- Needed: a cross wall that closes the rear of a welded pedestal's upright.
- Side plates: inner faces at y = -68 and +68; their rear edge is at x = -134 by the foot.
- Foot plate's top face at z = 19, top plate's underside at z = 345.
- Opposite it, a folded web already closes the front at x = 82 to 88.
- Foot bolts M16 at x = -112, y = ±38, tightened from behind with a socket.
- Load: about 200 N m of twist about the upright axis whenever the carriage on top starts or brakes.
- The pedestal is washed and painted after welding, and works in oil mist.
- Yearly need: 300.

Without this wall the upright is a channel, open to the rear, and the carriage would twist it at every start. With it the four walls form a cell of about 164 x 144 mm. The shear is then only 200,000/(2 × 164 × 144 × 6) = 0.7 MPa, so strength doesn't set the thickness. I take 6 mm S235, which welds well to heavier side plates.

The plate is a laser-cut rectangle, 136 x 326 mm, filling the room between sides, foot and top. It is welded to the two sides.

Its rear face stands at x = -82, 30 mm in front of the foot bolts' axes, so a socket goes on freely.

A 20 mm hole at z = 60 vents the hollow during welding and lets wash water out when the pedestal is tipped. Its lower edge is 31 mm above the foot plate, so the pedestal does have to be tipped.

The model, in FreeCAD:

```python
"""Back web."""

import FreeCAD as App
import Part
from FreeCAD import Vector

X = Vector(1, 0, 0)
FLANGE_T = 19
WING_TOP = 345
SIDE_Y = 76
SIDE_T = 8
WEB_T = 6
BACK_WEB_X = -82

width = 2 * (SIDE_Y - SIDE_T)
web = Part.makeBox(WEB_T, width, WING_TOP - FLANGE_T, Vector(BACK_WEB_X, -width / 2, FLANGE_T))
hole = Part.makeCylinder(20 / 2, WEB_T, Vector(BACK_WEB_X, 0, 60), X)  # vent and drain

result = web.cut(hole)
Part.show(result)
```
